Four leaning legs carry a 15.6 kg aircraft on two skids. This part is the long member of a leg, between a fitting under the hub and one on the skid.

- It leans 19.5° from the vertical.
- Both fittings are slit sleeves that clamp it. Their inner seats lie 527.6 mm apart; they grip 32 mm at the top and 36 mm at the bottom, and will be bored to suit, up to 20 mm.
- The upper sleeve's mouth is 507 mm up the leg from the skid's axis.
- A landing at twice the aircraft's weight puts 76 N upwards on each leg; count on no sideways help from the ground.
- Outdoors, on grass and gravel. It should be light and cheap to replace.
- 480 a year.

The lean turns the landing load into bending, greatest at the upper sleeve's mouth: 76 N x 507 mm x sin 19.5° = 12.9 N m. A tube carries that with the least mass, and round stock suits both clamps.

I take phenolic laminate tube and allow 50 MPa. At 18 mm outside with a 1.5 mm wall the section modulus would be 296 mm³, and the stress in a straight leg 44 MPa. A 1 mm wall would reach 60 MPa.

But the leg doesn't stay straight. At a modulus of 7 GPa the landing would push the foot of an 18 mm tube about 98 mm out of line, and the 72 N along the leg would then add 7 N m. That makes 19.9 N m and 67 MPa, a third over what I allow. So the tube is 20 mm outside with a 2 mm wall, and both sleeves are to be bored to suit. Its foot moves about 44 mm. Its moment is 16.0 N m with the sway counted in, its section modulus 464 mm³ and its stress 35 MPa. A drop test has to confirm it.

The tube is sawn to 527.5 mm, 0.1 mm short of the seats, so it fills both sleeves without forcing them apart. It has no holes. Clamping alone holds it, which keeps the most stressed section whole and makes a spare a single saw cut.

CAD program (CadQuery, mm):

```python
"""Strut."""

from math import cos, radians
import cadquery as cq

CLEARANCE = 430
PLATE_T = 2
BAY_H = 100
FLOOR_Z = CLEARANCE + PLATE_T
HUB_Z = FLOOR_Z + BAY_H  # underside of the bottom plate
LEG_LEAN = 19.5
STRUT_D = 20  # both sleeves are bored to suit
STRUT_WALL = 2
FOOT_D = 26
SKID_Z = FOOT_D / 2
LEG_L = (HUB_Z - SKID_Z) / cos(radians(LEG_LEAN))
LEG_HEAD_H = 12
TEE_SEAT = 11
STRUT_L = round(LEG_L - LEG_HEAD_H - TEE_SEAT - 0.05, 1)
outside = STRUT_D
inside = STRUT_D - 2 * STRUT_WALL
length = STRUT_L

result = cq.Workplane("XY").circle(outside / 2).circle(inside / 2).extrude(length)
```
